Please design the ground contact for a 40 kg walking robot's foot. It goes under a flat aluminium sole.

Datum: below the ankle, x across, y backward. The sole is 70 mm wide, from y = 76 at the heel to y = −126 at the toe. It narrows from y = −68 to 50 mm at the toe, with corners rounded 22 to 24 mm. There are up to 15 mm between sole and floor.

The sole has twelve countersunk holes, open from below, at (±9, ±31), (±8, ±15) and (±29.5, ±12). Eight of them hold M4 screws, and which eight differs between left and right. A lab must reach the screws with a hex key without peeling anything off.

One foot at times carries all 400 N, and the weight can roll onto the toe's edge. Smooth, dry indoor floors. 100 a year; left and right soles are alike.

Grip, a softer footfall and access to the screws are what count here. A flat piece of rubber gives all three, so I cut it from 12 mm sheet and bond it to the sole. A moulded tread could have a pattern, but 100 a year don't repay the mould, and a smooth dry floor doesn't call for one.

The outline follows the sole and stands 1.5 mm outside it all round, 73 × 205 mm in all, so rubber and not the sole's metal touches first when the foot brushes something low. It doesn't shield the ankle's rods: 48 mm above the floor, their screws stand about 19 mm further out on the foot's outer side. At 400 N the mean pressure is about 0.03 MPa, which rubber bears easily. When the weight rolls onto the last 10 mm of the toe, it rests on some 380 mm², at about 1.1 MPa. Rubber of 60 Shore A, with a modulus of about 4 MPa, gives way by roughly a quarter there, or 3 mm, and bears that too, so I take that hardness. The thickness leaves material to wear.

Twelve holes of 8.5 mm go right through, one under each hole of the sole, so the key reaches the eight screws of either foot. The shape is symmetrical about its length and fits either foot.

The model, in build123d:

```python
"""Tread."""

import functools
from build123d import *

ROD_X = 43
STUD_L = 9
CROSS_SPAN = 26
POST_T = 10
POST_SCREWS = 18
TREAD_T = 12
SOLE_W = 70
HEEL = 76
TOE = -126
TOE_W = 50
BALL_OF_FOOT = -68
TREAD_MARGIN = 1.5
TREAD_HOLE_D = 8.5  # lets the key reach each screw of the sole
LEVER_T = 9
LEVER_OUT = ROD_X - STUD_L
LEVER_SCREWS = {10: [(-8, -15), (-8, 15)], 12: [(LEVER_OUT - LEVER_T / 2, -12), (LEVER_OUT - LEVER_T / 2, 12)]}  # by screw length
DOWN = (Align.CENTER, Align.CENTER, Align.MAX)
SUB = Mode.SUBTRACT


def holes(d, depth, points=((0, 0),), z=0, face=Location()):
    with Locations(*[face * Pos(x, y, z) for x, y in points]):
        Cylinder(d / 2, depth, align=DOWN, mode=SUB)


def outline(points, radius=0):
    """A polygon with rounded corners; radius is one for all, or one for each."""
    with BuildSketch() as sketch:
        with BuildLine():
            Polyline(*points, close=True)
        make_face()
        for (x, y), r in zip(points, radius if isinstance(radius, list) else [radius] * len(points)):
            if r:
                fillet(sketch.vertices().sort_by_distance((x, y, 0))[0], r)
    return sketch.sketch


def sole_plan(margin=0):
    half = [(SOLE_W / 2, HEEL), (SOLE_W / 2, BALL_OF_FOOT), (TOE_W / 2, TOE)]
    with BuildSketch() as plan:
        add(outline(half + [(-x, y) for x, y in half[::-1]], [22, 150, 24, 24, 150, 22]))
        if margin:
            offset(amount=margin)
    return plan.sketch


POST_HOLES = [(x * POST_SCREWS / 2, y * (CROSS_SPAN + POST_T / 2)) for x in (-1, 1) for y in (-1, 1)]
SOLE_HOLES = POST_HOLES + [(way * x, y) for way in (-1, 1) for points in LEVER_SCREWS.values() for x, y in points]


@functools.cache
def make_tread():
    with BuildPart() as tread:
        extrude(sole_plan(TREAD_MARGIN), TREAD_T, dir=(0, 0, 1))
        holes(TREAD_HOLE_D, TREAD_T, SOLE_HOLES, TREAD_T)
    return tread.part


result = make_tread()
```
